Design the piece between battery and camera board in a toy quadcopter. Origin mid-body, x forward, y left, z up, mm.

- Battery: 38 x 20 x 6.5, top z = 13.9, slides in along x; guide it to 20.6 wide. A foam pad, 18 x 6, centred at (-0.5, -6.2), needs a roof at z = 15.3.
- Camera board: underside z = 16.5, 0.8 thick, 1.5 holes at (-13.3, ±7.6) and (13.4, -10.6). Its card socket hangs to z = 14.6, 13.8 wide about x = 1, from y = -1.4 outward left.
- Lower shell: supports at z = 14.6; 1.1 pins at (18.3, ±5.5); 1.4 screws pass at (-10.6, ±12.5); side walls, inside, at y = ±14.1. Bosses above clamp at z = 15.6, at the screws and at (18.3, ±8.5).
- Charging socket: back at y = 11.5, x = -4.4, z = 9.3 to 12.5; take the plug's push. The floor below has a slot, 2.3 x 1.3, at (-6.4, 10.9).

Volume: 200,000 a year.

The supports and bosses leave exactly 1 mm, so the base is a 1 mm deck, 37.4 x 23 mm, moulded in ABS. Ears take the two screws, and two holes fit the pins.

Under it, cheeks 3 mm deep stand 20.6 mm apart and guide the battery. A hump in the deck gives the pad its roof at z = 15.3 and still stays 0.2 mm under the camera board. The deck is cut away round the card socket, which hangs as low as the deck's underside; only the cheek passes beneath it.

On the left the cheek runs down behind the charging socket. A tab at its foot enters the slot in the floor, so the plug's push is held at both ends instead of bending the cheek.

Four short posts carry the camera board. Three have 1.3 mm pegs, heat-staked to 2.2 mm heads, which saves three screws. Such heads would not pass the board's 1.5 mm holes, so the pegs are moulded straight, 2 mm long, and staked once the board is on: the 1.2 mm that stands over the board holds the 1.5 mm³ of a head.

CAD program (CadQuery, mm):

```python
"""Battery cradle as moulded, with its pegs still straight."""

import math
import cadquery as cq

WALL, DRAFT = 1, 0.8
BELLY_Z = 6.4
FLOOR_Z = BELLY_Z + WALL
CARD_X = 1
PORT_X = -4.4
BATTERY = (38, 20, 6.5)  # 652036 pouch, and 2 mm for its protection board
BAY_W, BAY_X = 20.6, (-21, 17.7)  # clear between the cheeks, and along x from the battery's cover to the bulkhead, the lower shell's wall that stops the battery
BULKHEAD_T = 1.2
CHEEK_T = 1.2
PAD, PAD_AT, PAD_GAP = (18, 6, 2), (-0.5, -6.2), 1.4  # squeezed by 30%, it presses with about 7 N
DECK_Z, DECK_T, DECK_X, DECK_W = FLOOR_Z + BATTERY[2] + 0.7, 1, (-17.5, 19.9), BAY_W + 2 * CHEEK_T
DOWEL_D, DOWELS = 1.1, [(BAY_X[1] + BULKHEAD_T / 2, y) for y in (5.5, -5.5)]  # they stand on the bulkhead and locate the cradle
TAB_X, TAB_L = -6.4, 2  # the charging socket's backstop ends in the floor
SHELL_SCREWS = [(-10.6, 12.5), (-10.6, -12.5)]
CLEAR_D = 1.6
LEAD_IN = 0.3
BOARD_T = 0.8
VIDEO_Z = 16.5
VIDEO_PEGS = [(-13.3, 7.6), (-13.3, -7.6), (13.4, -10.6)]
VIDEO_POST = (13.4, 7.6)
PEG_D, PEG_OUT = 1.3, 1.2  # what stands out over the camera board is heat-staked to a head, 2.2 mm across and 0.4 mm high
CARD_HOLDER = (13.8, 15.9, 1.7)


def tan(degrees):
    return math.tan(math.radians(degrees))


def lead_ins(places, d, z):
    """Funnels at the mouths of holes of that size, which run from z upward."""
    funnel = cq.Solid.makeCone(d / 2 + LEAD_IN, d / 2 - 0.1, 2 * LEAD_IN)
    return (
        cq.Workplane("XY", origin=(0, 0, z - 0.1))
        .pushPoints(places)
        .eachpoint(lambda loc: funnel.moved(loc), True)
    )


def pad_pocket(grow=0):
    """The recess in the deck that holds the pad, or the hump over it."""
    outline = (
        cq.Sketch()
        .rect(PAD[0] + 0.6 + 2 * grow, PAD[1] + 0.6 + 2 * grow)
        .vertices()
        .fillet(0.5 + grow)
    )
    return (
        cq.Workplane("XY", origin=(PAD_AT[0], PAD_AT[1], DECK_Z))
        .placeSketch(outline)
        .extrude(FLOOR_Z + BATTERY[2] + PAD_GAP + grow - DECK_Z, taper=2)
    )


def card_room():
    """The cradle is open under the card socket, but for the cheek that passes beneath it."""
    return (
        cq.Workplane("XY", origin=(CARD_X, 8.2, DECK_Z - 0.2))
        .rect(CARD_HOLDER[0] + 0.8, 20)
        .extrude(3)
        .edges("|Z")
        .fillet(0.8)
    )


y = (BAY_W + CHEEK_T) / 2
deck_plane = cq.Workplane("XY", origin=(0, 0, DECK_Z))

ears = (
    deck_plane.pushPoints(SHELL_SCREWS)
    .circle(1.8)
    .pushPoints([VIDEO_PEGS[2]])
    .circle(1.5)
    .extrude(DECK_T)
)
holes = (
    deck_plane.pushPoints(SHELL_SCREWS)
    .circle(CLEAR_D / 2)
    .pushPoints(DOWELS)
    .circle(DOWEL_D / 2 + 0.05)
    .extrude(DECK_T)
)
cradle = (
    cq.Workplane("XY", origin=(sum(DECK_X) / 2, 0, DECK_Z))
    .rect(DECK_X[1] - DECK_X[0], DECK_W)
    .extrude(DECK_T)
    .edges("|Z")
    .fillet(3)
    .union(ears)
    .intersect(deck_plane.box(60, 2 * SHELL_SCREWS[0][1] + 2.9, 4 * DECK_T))  # the ears stay clear of the lower shell's side walls
    .cut(holes)
)

# cheeks that guide the battery
cradle = cradle.union(
    deck_plane.pushPoints([(3.2, y), (3.2, -y)]).rect(21.6, CHEEK_T).extrude(-3, taper=0.55)
)
for middle, length, bottom in ((PORT_X - 0.4, 5.6, FLOOR_Z + 0.2), (TAB_X, TAB_L, BELLY_Z + 0.1)):  # the charging socket's backstop, and its tab
    cradle = cradle.union(
        deck_plane.pushPoints([(middle, y)]).rect(length, CHEEK_T).extrude(bottom - DECK_Z, taper=0.55)
    )

cradle = cradle.union(pad_pocket(WALL)).cut(pad_pocket()).cut(card_room())
cradle = cradle.cut(lead_ins(SHELL_SCREWS, CLEAR_D, DECK_Z)).cut(lead_ins(DOWELS, DOWEL_D + 0.1, DECK_Z))

# round pillars under the camera board, 2.6 across at the top, that widen toward the deck
pillar_h = VIDEO_Z - DECK_Z - DECK_T
pillars = (
    cq.Workplane("XY", origin=(0, 0, DECK_Z + DECK_T))
    .pushPoints([*VIDEO_PEGS, VIDEO_POST])
    .circle(2.6 / 2 + pillar_h * tan(DRAFT))
    .extrude(pillar_h, taper=DRAFT)
)
pegs = (
    cq.Workplane("XY", origin=(0, 0, VIDEO_Z))
    .pushPoints(VIDEO_PEGS)
    .circle(PEG_D / 2)
    .extrude(BOARD_T + PEG_OUT)
)
cradle = cradle.union(pillars).union(pegs).edges(">Z").chamfer(0.15)

result = cradle
```
